On each side of a robot's nodding head, this part holds a 6801 bearing (21 mm outside, 5 mm wide) on the tilt axis, 300 a year. Heights count outward from its mounting face, which has four M3 threads on 49.5 x 10 mm, the long side upright, centred 10.1 mm above the axis. On one side a servo stands in the way. There its plastic ears, 2.5 mm thick and 54.5 x 18.5 mm overall, are the mounting face, and the screws pass through them to the threads. Its case, 40.4 x 20 mm about the same centre, rises 7.5 mm, and its 13 mm collar on the axis rises 9.1 mm. The bearing lies from 13.5 to 18.5 mm. The head's swinging cheek passes at 20 mm. It has a curved slot for the head of an M4 screw, 25 mm above the axis, which ends the tilt. That screw takes up to 104 N, and the bearing 100 N across its axis.

The bearing has to sit over the servo, so the cap is a bridge on two feet. The gap between the feet is 42.4 mm, 1 mm clear of the case at each end, and 13 mm high. The same cap serves the side without a servo.

The bridge is 6.5 mm thick. Its bore of 20.99 mm grips the bearing's outer ring, and a 1 mm lip with a 19 mm opening stops it from moving outward. The top is at 19.5 mm, 0.5 mm clear of the cheek. Beside the bore an M4 thread through the full bridge holds the stop screw.

A 100 N load 16 mm above the mounting face gives 1.6 N m. The stop's 104 N acts at 21.5 mm, in the middle of the 3 mm cheek, and gives 2.2 N m even without the bearing's counterpull. The feet are 27 mm wide, but the servo's ears support only 18.5 mm of that, so it is at most about 72 N a screw, which is little for an M3. The four M3 heads are sunk 5 mm, so they stay below the cheek.

Feet, gap and bearing seat are milled from aluminium bar in one set-up, which keeps the seat square to the feet, so the two pivots are parallel. The 3.4 mm holes leave each cap 0.2 mm of play round its screws: both caps are pushed down and back before these are tightened, so that the pivots also line up.

The model, in FreeCAD:

```python
"""Bearing cap. Holds a bearing of the head, and the screw that ends its tilt; the right one bridges the servo.
The origin is on the tilt axis, 2.5 mm under the mounting face; x points down and z outward."""

import FreeCAD as App
import Part
from FreeCAD import Vector

YOKE_X = 33
SERVO_OFFSET = 10.1
SERVO_HOLES = (49.5, 10)
SERVO_EAR = 2.5
TILT_BEARING_X = 49
CHEEK_X = 55.5
TILT_STOP_RADIUS = 25
TILT_BEARING, CAP, CAP_CORNER, CAP_SPAN, CAP_LIP = (14.9, 21, 5), (59, 27), 5, 42.4, 19  # 6801: inner ring, outside, width
SIDES = (-1, 1)
CORNERS = [(i, j) for j in SIDES for i in SIDES]


def box(x0, x1, y0, y1, z0, z1):
    return Part.makeBox(x1 - x0, y1 - y0, z1 - z0, Vector(x0, y0, z0))


def pegs(d, length, places):
    """Round bars that run down from each place, as a screw's shank does; a negative length runs up."""
    return [Part.makeCylinder(d / 2, abs(length), place, Vector(0, 0, -1 if length > 0 else 1)) for place in places]


def turned(profile):
    """A profile of (radius, height) revolved about z."""
    points = [Vector(radius, 0, height) for radius, height in profile]
    section = Part.Face(Part.makePolygon(points + points[:1]))
    return section.revolve(Vector(0, 0, 0), Vector(0, 0, 1), 360)


def grid(pitch_x, pitch_y, centre):
    return [centre + Vector(i * pitch_x / 2, j * pitch_y / 2, 0) for i, j in CORNERS]


servo_screws = grid(*SERVO_HOLES, Vector(-SERVO_OFFSET, 0, 17))
tilt_stop = Vector(-TILT_STOP_RADIUS, 0, CHEEK_X - 0.5 - YOKE_X)
TRUNNION_Z = (TILT_BEARING_X - YOKE_X, CHEEK_X - YOKE_X)
CAP_Z = (SERVO_EAR, TRUNNION_Z[0] - 0.5, TRUNNION_Z[0] + TILT_BEARING[2], TRUNNION_Z[1] - 0.5)  # feet, bridge, lip, top
CAP_SEAT = TILT_BEARING[1] - 0.01  # N7

r, (feet, bridge, lip, top) = CAP_SEAT / 2, CAP_Z
cap = box(-SERVO_OFFSET - CAP[0] / 2, -SERVO_OFFSET + CAP[0] / 2, -CAP[1] / 2, CAP[1] / 2, feet, top)
cap = cap.makeFillet(CAP_CORNER, [e for e in cap.Edges if e.BoundBox.ZLength > 1])
cap = cap.cut(box(-SERVO_OFFSET - CAP_SPAN / 2, -SERVO_OFFSET + CAP_SPAN / 2, -CAP[1], CAP[1], 0, bridge))
cap = cap.cut(turned([(0, bridge), (r + 0.5, bridge), (r, bridge + 0.5), (r, lip), (CAP_LIP / 2, lip), (CAP_LIP / 2, top), (0, top)]))
cap = cap.cut(pegs(3.4, 20, servo_screws))
cap = cap.cut(pegs(6.2, -10, servo_screws))
cap = cap.cut(pegs(4, top - bridge, [tilt_stop]))

result = cap.removeSplitter()
Part.show(result)
```
